A heavy driverless vehicle has a bumper at each end, which stands off the end wall on two arms and has to come off for repair. Design the piece that joins an arm to the wall.

The arm is a steel box tube, 70 by 70 with a 5 mm wall, square to the end wall and welded to your part. Taking the arm's axis as zero, the wall has four clearance holes for M16 bolts at ±55 across and ±70 up and down. The wall is 8 mm thick there and backed by an upright plate on the arm's centreline. Its flat area is 170 wide and reaches 100 below the axis. Someone will stand on the bumper: allow 1.5 kN downward, 350 mm in front of the wall. Rain and salt. 160 a year.

All this has to do is spread a welded tube's moment onto four bolts, so a flat laser-cut plate is enough. S355 suits the weld.

Standing on the bumper gives 1.5 kN × 0.35 m = 525 Nm. Over the 140 mm between bolt rows, the upper pair pulls with 3.75 kN. Those bolts sit 35 mm above the tube's top face, so the plate bends with 131 Nm. At 160 wide and 10 thick its section modulus is 2,667 mm³, which makes 49 MPa and leaves room for shocks on rough paving.

The plate is 160 by 200 mm. That keeps it on the wall's flat area and leaves 25 and 30 mm from hole centres to the edges. The holes are 17.5 mm, and the corners have a 15 mm radius.

The model, in FreeCAD:

```python
"""Bumper foot."""

import FreeCAD as App
import Part
from FreeCAD import Vector

BUMPER_H = 200
MOUNT_PITCH = (110, 140)
MOUNT_PLATE = 10
CLEAR = {3: 3.4, 4: 4.5, 5: 5.5, 6: 6.6, 8: 9, 10: 11, 12: 13.5, 16: 17.5, 20: 22, 24: 26}  # ISO 273 holes


def holes(d, spots):
    return [Part.makeCylinder(d / 2, MOUNT_PLATE + 2, Vector(x, y, -1)) for x, y in spots]


MOUNT_BOLTS = [(u * MOUNT_PITCH[0] / 2, v * MOUNT_PITCH[1] / 2) for u in (-1, 1) for v in (-1, 1)]
FOOT_W = MOUNT_PITCH[0] + 50

plate = Part.makeBox(FOOT_W, BUMPER_H, MOUNT_PLATE, Vector(-FOOT_W / 2, -BUMPER_H / 2, 0))
corners = [e for e in plate.Edges if abs(e.CenterOfMass.z - MOUNT_PLATE / 2) < 1e-6]
plate = plate.makeFillet(15, corners)

result = plate.cut(holes(CLEAR[16], MOUNT_BOLTS))
Part.show(result)
```
